Frame of a touch panel on a small therapy unit. It carries the lens and lets lamps and touch springs through. Sizes in mm from the panel's centre; z = 0 is the housing's top face. The outlines of housing, opening, rim and lens are superellipses of exponent 2.9.

- Housing: outline 121.6 x 99.6, opening 112 x 90, with a rim 114.5 x 92.5 that rises 1.2.
- Lens: 112.8 x 90.8 x 1.5, underside at z = 4, edges protected.
- Circuit board: 1.6 thick, top at z = −2.8, tapping screws 2.2 x 6.5 from below at (±42, −27) and (±33, 36.5). They also clamp the housing's deck.
- Six touch springs, diameter 13.6, reach the lens at (±38.5, −8.5), (±19.5, −18), (0, −7) and (0, −30).
- A diffuser film lies at z = 2.4. Lamps under it show two seven-segment digits 22 high at (−37.5, 19) and (−12.5, 19), three bars round (−21.6, 37.5), three round signs at x = 2.5, 13 and 19, y = 37, and three timer signs round (37.8, 24).
- 30,000 a year.

The bezel is a black ABS plate with a frame round it. The plate is 1.6 mm thick and lies between the diffuser at z = 2.4 and the lens at z = 4, so it fills exactly the space that its neighbours leave.

Above the plate a pocket of 113.1 x 91.1 mm takes the lens flush, and the bevelled frame covers its edge. Below, the frame forms a skirt of 114.8 x 92.8 mm inside, which slips over the housing's rim with 0.15 mm on each side. Outside it measures 120 x 98 mm, a little less than the housing.

Four posts, 4.4 mm across at the end, reach down to the board through the housing's opening. Screws from below pull board and bezel together with the deck between them, and no screw shows from above.

Six holes of 14.4 mm clear the springs by 0.4 mm all round. Twenty-three small windows shape the display, so the lens needs no print for it. All openings run straight through, and the mould needs no side cores.

CAD program (build123d, mm):

```python
"""Bezel. Heights are 62 more than in the brief: the housing's top face is at z = 62."""

import math
from build123d import *

DRAFT, PIN_DRAFT = 1, 0.6
SMALL_PILOT = 1.8
SMALL_BOSS = 4.6
UNIT_HEIGHT = 67.5
FULLNESS = 2.9
FOOT_FULLNESS = 2.6
DEPTH_LESS = 11
SEAM = 14
LIP = 2
BOARD_TOP = 59.2
BODY_TOP = 62
DECK_UNDER = 64.4
DECK_TOP = 66
BEZEL_ROWS = [(BODY_TOP, 60), (64, 59.8), (66, 58.9), (UNIT_HEIGHT, 57.4)]
LENS_HALF = 56.4
BEZEL_INSIDE = 57.4
KEYS, KEY_D = [(-38.5, -8.5), (-19.5, -18), (0, -7), (19.5, -18), (38.5, -8.5), (0, -30)], 14.4
DIGITS_AT, SEGMENT_X, SEGMENT_Y, SEGMENT_WIDE = [(-37.5, 19), (-12.5, 19)], 5.6, 9.6, 2.8
BARS_AT, BAR = [(-25 + 3.4 * k, 37.5) for k in range(3)], (2.2, 6)
ICONS_AT, ICON_D = [(2.5, 37), (13, 37), (19, 37)], 4.4
TIMERS_AT, TIMER = [(33 + 4.8 * k, 24) for k in range(3)], (3.6, 4.4)
BEZEL_SCREWS = [(-42, -27), (42, -27), (-33, 36.5), (33, 36.5)]


def pattern(corners):
    """A flat outline with rounded corners."""
    face = Face(Wire.make_polygon([c[:2] for c in corners]))
    for x, y, radius in (c for c in corners if len(c) == 3):
        face = face.fillet_2d(radius, [face.vertices().sort_by_distance((x, y, 0))[0]])
    return face if face.normal_at().Z > 0 else -face


def squircle(a, b, n):
    """A closed curve between an ellipse (n = 2) and a rectangle."""
    turns = [(-math.cos(k * math.pi / 16), -math.sin(k * math.pi / 16)) for k in range(32)]
    points = [(a * c / r, b * s / r, 0) for c, s in turns for r in [(abs(c) ** n + abs(s) ** n) ** (1 / n)]]
    return Wire([Edge.make_spline(points, periodic=True, parameters=list(range(33)))])


def level(z, half):
    share = min(max((z - SEAM - LIP - 1) / (BOARD_TOP - SEAM - LIP - 2), 0), 1)
    return Pos(0, 0, z) * squircle(half, half - DEPTH_LESS, FOOT_FULLNESS + (FULLNESS - FOOT_FULLNESS) * share)


def skin(rows, wall=0):
    return Solid.make_loft([level(z, half - wall) for z, half in rows])


def slab(half, low, high):
    return Solid.extrude(Face(level(low, half)), (0, 0, high - low))


def post(x, y, root, end, d, draft=DRAFT):
    """A drafted pin from height root to height end, where it is d across."""
    tall = abs(end - root)
    return Solid.make_cone(d / 2 + tall * math.tan(math.radians(draft)), d / 2, tall, Plane((x, y, root), z_dir=(0, 0, end - root)))


def oblong(x, y, wide, long, radius=0):
    return pattern([(x + i * wide / 2, y + j * long / 2, radius)[:3 if radius else 2] for i, j in ((-1, -1), (1, -1), (1, 1), (-1, 1))])


def windows(grow=0):
    """The display's segments, battery bars, mode signs and timer signs."""
    def segment(x, y, long, turn):
        half, edge = long / 2 + grow, SEGMENT_WIDE / 2 + grow
        return Pos(x, y) * Rot(0, 0, turn) * pattern([(-half, 0), (edge - half, -edge), (half - edge, -edge), (half, 0), (half - edge, edge), (edge - half, edge)])
    across = [segment(x, y + k * SEGMENT_Y, 2 * SEGMENT_X - 1.6, 0) for x, y in DIGITS_AT for k in (1, 0, -1)]
    upright = [segment(x + i * SEGMENT_X, y + j * SEGMENT_Y / 2, SEGMENT_Y - 1.6, 90) for x, y in DIGITS_AT for i in (-1, 1) for j in (1, -1)]
    signs = [oblong(*at, BAR[0] + 2 * grow, BAR[1] + 2 * grow, 0.8) for at in BARS_AT] + [oblong(*at, TIMER[0] + 2 * grow, TIMER[1] + 2 * grow, 0.8) for at in TIMERS_AT]
    return across + upright + signs + [Face(Pos(*at) * Wire.make_circle(ICON_D / 2 + grow)) for at in ICONS_AT]


with BuildPart() as part:
    add(skin(BEZEL_ROWS))
    add([slab(LENS_HALF + 0.15, DECK_TOP, UNIT_HEIGHT + 1), slab(BEZEL_INSIDE, BODY_TOP - 1, DECK_UNDER)], mode=Mode.SUBTRACT)
    add([post(x, y, DECK_UNDER + 0.5, BOARD_TOP, SMALL_BOSS - 0.2) for x, y in BEZEL_SCREWS])
    add([post(x, y, BOARD_TOP, DECK_TOP - 1.1, SMALL_PILOT - 0.05, PIN_DRAFT) for x, y in BEZEL_SCREWS], mode=Mode.SUBTRACT)
    with BuildSketch(Plane.XY.offset(DECK_UNDER)):
        add(windows())
        with Locations(*KEYS):
            Circle(KEY_D / 2)
    extrude(amount=DECK_TOP - DECK_UNDER, mode=Mode.SUBTRACT)

result = part.part
```
